This sheet wall closes one side of a machine cabin's upper storey, and helps to hold that storey down on the lower one.

- Field: 2,160 mm long between two posts and 920 high. The posts are 60 deep, and the wall is flush with them outside.
- Below: a frame rail 60 wide with M8 threads on its centre line, 30 behind the wall's face, at −800, 0 and +800 from the middle. They are reached from inside.
- Above: the roof sheet lies on the wall's top edge for 1,500 from one post. On the other 660 stands the side panel of a raised part of the roof, 235 high and 60 deep.
- The storey is lifted by crane as a unit and must come off again.
- Three upright bars inside stiffen the sheet.
- Dust-tight, indoors; 48 a year.

I make the wall as a shallow tray: 2 mm DC01, 2,160 × 920 mm, with 60 mm flanges on all four sides. They match the posts' depth, so the end flanges lie flat against the posts for welding, the top one carries the edge of the roof sheet and the side panel of the raised part and the bottom one sits on the whole width of the rail.

The bottom flange has three 9 mm holes, 30 behind the face, at −800, 0 and +800. The screws drop in from inside, where nothing shows and the storey can be released again. The long flanges are 2,040 and end 60 short of each corner. There the face too stops 4 short of the field's edge, and the tray alone isn't dust-tight: it would have an open slit 60 long and 4 high at each of the four corners. So each corner has a steel plate 60 × 60 × 4, flush with face and long flange and welded along all its joints with the tray. These welds are inside, where they don't hold the wall off the rail. The joint on the rail must come apart, so it gets a bead of sealant outside, which is cut before the storey is lifted off. The welds to the posts, the roof sheet and the side panel above are only stitches, so these joints get a bead outside too, which stays.

Blank and holes come from one laser cut, and four bends and the corner plates finish it. For 48 a year no press tool is worth making.

The part in CadQuery (millimetres):

```python
"""Upper front panel, drawn lying down: x runs along the wall from its middle, y up the wall from half its height, and the outer face is on z = 0."""

import cadquery as cq

CLEAR = {3: 3.4, 4: 4.5, 5: 5.5, 6: 6.6, 8: 9, 10: 11, 12: 13.5, 16: 17.5, 20: 22, 24: 26}

MODULE = 2440
STOREY = 2685
ROOF = 3605
TUBE = 60
SHEET = 2
LONGEST_BEND = 2040
WIDE_TUBE = (TUBE, 140, 4)
UPPER_HEIGHT = ROOF - STOREY
UPPER_BOLTS = (-800, 0, 800)


def folded(plane, across, depth, t, half):
    """A sheet with its face on z = 0 and a flange behind each side, bent with an inside radius of t."""
    a = across / 2
    r = 2 * t
    return (
        cq.Workplane(plane)
        .moveTo(a, -depth)
        .lineTo(a, -r)
        .tangentArcPoint((a - r, 0), relative=False)
        .lineTo(r - a, 0)
        .tangentArcPoint((-a, -r), relative=False)
        .lineTo(-a, -depth)
        .lineTo(t - a, -depth)
        .lineTo(t - a, -r)
        .tangentArcPoint((r - a, -t), relative=False)
        .lineTo(a - r, -t)
        .tangentArcPoint((a - t, -r), relative=False)
        .lineTo(a - t, -depth)
        .close()
        .extrude(half, both=True)
    )


def tray(width, height, depth, t=SHEET):
    """A panel with its face on z = 0 and four flanges behind it."""
    sides = []
    for across, along, plane in ((width, height, "XZ"), (height, width, "YZ")):
        half = min(along - 4 * t, LONGEST_BEND) / 2  # the longest flanges stop short of the corners
        sides.append(folded(plane, across, depth, t, half))
    return sides[0].union(sides[1])


width = MODULE - 2 * WIDE_TUBE[1]
CORNER_PLATE = ((width - LONGEST_BEND) / 2, TUBE, 2 * SHEET)  # fills the slit between the face and the field's edge, beyond each end of the long flanges

sheet = tray(width, UPPER_HEIGHT, TUBE)

# corner plates, welded in from inside
plates = (
    cq.Workplane("XY", origin=(0, 0, -TUBE / 2))
    .rarray(width - CORNER_PLATE[0], UPPER_HEIGHT - CORNER_PLATE[2], 2, 2)
    .box(CORNER_PLATE[0], CORNER_PLATE[2], CORNER_PLATE[1])
)
sheet = sheet.union(plates)

bolt_holes = (
    cq.Workplane("XZ", origin=(0, -UPPER_HEIGHT / 2, -TUBE / 2))
    .pushPoints([(x, 0) for x in UPPER_BOLTS])
    .circle(CLEAR[8] / 2)
    .extrude(-SHEET)
)

result = sheet.cut(bolt_holes)
```
